A small gear motor opens and closes a robot gripper through a lead screw. Needed: the gear on the screw.

- Mating pinion: stainless steel, 21 teeth, module 0.8, 20°, 6 mm wide, on a parallel axis 20.4 mm away.
- Screw: a Ø8 seat, 20 long, centred on the pinion's width. A flat 0.5 deep runs 7 mm along it, from one side of the pinion outward.
- Two Ø5 guide rods run parallel to the screw, 15.5 mm either side of it.
- The jaws come within 17 mm of the pinion's middle, on both sides.
- Torque up to 0.43 N m at 210 rpm, both ways, with little lubrication and some grit.
- The gear must come off for service.
- Three a year.

The centre distance fixes the teeth: 2 × 20.4 / 0.8 = 51, less 21, leaves 30. Over the tips that is Ø25.6, just 0.2 mm from each guide rod, so neither rods nor gear may run out.

Tooth load is 0.43 / 0.012 = 36 N. On a 6 mm face that is about 21 MPa at the root, little enough for brass. C360 turns and hobs cleanly, and runs against the stainless pinion with little grease, where two stainless gears could gall.

A hub Ø15 × 7 stands on one side, over the screw's flat. Its 3.5 mm wall holds an M3 set screw, which lets the gear come off again. The screw's Ø2 tip has a lever of just 1 mm on the flat, so at full torque it must press with 0.43 / 0.001 = 430 N. Tightened to 0.5 N m it presses with about 800 N; thread-locking compound keeps it there as the torque reverses. The hub ends 10 mm from the middle, well clear of the jaws. The teeth are cut 0.08 thin for backlash.

The part in build123d (millimetres):

```python
"""Spindle gear. z runs along the screw: the teeth lie from 0 to 6, the hub from 0 down to -7, and the pinion's middle is at z = 3."""

import math
from build123d import *

EDGE = 0.3  # chamfer on the hub's end and both mouths of the bore
MODULE = 0.8
BACKLASH = 0.08
GEAR_HUB_L = 7
GEAR_HUB_WALL = 3.5
SET_M = 3
WHEEL_TEETH = 30
WHEEL_W = 6
WHEEL_BORE = 8


def broken(profile):
    """A turned outline (diameter, z), counter-clockwise, with a chamfer on each square outside corner."""
    points = []
    for before, here, after in zip(profile[-1:] + profile, profile, profile[1:] + profile[:1]):
        a, b = (Vector((q[0] - p[0]) / 2, q[1] - p[1]) for p, q in ((before, here), (here, after)))
        size = here[2] if len(here) > 2 else min(EDGE, a.length / 3, b.length / 3)
        a, b = a.normalized(), b.normalized()
        if here[0] and size and a.cross(b).Z > 0.99:
            points += [(here[0] - 2 * size * a.X, here[1] - size * a.Y), (here[0] + 2 * size * b.X, here[1] + size * b.Y)]
        else:
            points.append(here[:2])
    return points


def section(profile):
    with BuildSketch(Plane.XZ) as half:
        Polygon(*[(d / 2, z) for d, z in broken(profile)], align=None)
    return half.sketch


def polar(radius, angle):
    return radius * math.cos(math.radians(angle)), radius * math.sin(math.radians(angle))


def flank(teeth, radius, thinner):
    """Half the angle that an involute tooth of 20 degrees takes at this radius."""
    pitch = MODULE * teeth / 2
    base = pitch * math.cos(math.radians(20))
    roll = [math.tan(a) - a for a in (math.radians(20), math.acos(min(base / radius, 1)))]
    return math.degrees((math.pi * MODULE / 2 - thinner) / (2 * pitch) + roll[0] - roll[1])


def toothed(teeth, addendum=1, dedendum=1.25, thinner=BACKLASH):
    pitch = MODULE * teeth / 2
    root, tip = pitch - dedendum * MODULE, pitch + addendum * MODULE
    foot = max(root, pitch * math.cos(math.radians(20)))
    with BuildSketch() as wheel:
        with BuildLine():
            for k in range(teeth):
                middle = k * 360 / teeth
                left, right = ([polar(r, middle + side * flank(teeth, r, thinner)) for r in (root, foot, pitch, tip)] for side in (-1, 1))
                for side in (left, right):
                    if foot > root:
                        Line(*side[:2])
                    ThreePointArc(*side[1:])
                Line(left[-1], right[-1])
                Line(right[0], polar(root, middle + 360 / teeth - flank(teeth, root, thinner)))
        make_face()
    return wheel.sketch


def set_screw_seat(bore):
    return Plane((bore / 2 + GEAR_HUB_WALL, 0, -GEAR_HUB_L / 2), z_dir=(1, 0, 0))


def gear_hub(bore):
    return [(bore, -GEAR_HUB_L), (bore + 2 * GEAR_HUB_WALL, -GEAR_HUB_L), (bore + 2 * GEAR_HUB_WALL, 0, 0), (bore, 0, 0)]


teeth = WHEEL_TEETH
bore = WHEEL_BORE

with BuildPart() as piece:
    extrude(toothed(teeth), WHEEL_W)
    with Locations((0, 0, WHEEL_W)):
        CounterSinkHole(bore / 2, bore / 2 + EDGE, WHEEL_W, 90)
    revolve(section(gear_hub(bore)))
    with Locations(set_screw_seat(bore)):
        Hole(SET_M / 2, GEAR_HUB_WALL + bore / 2)

result = piece.part
```
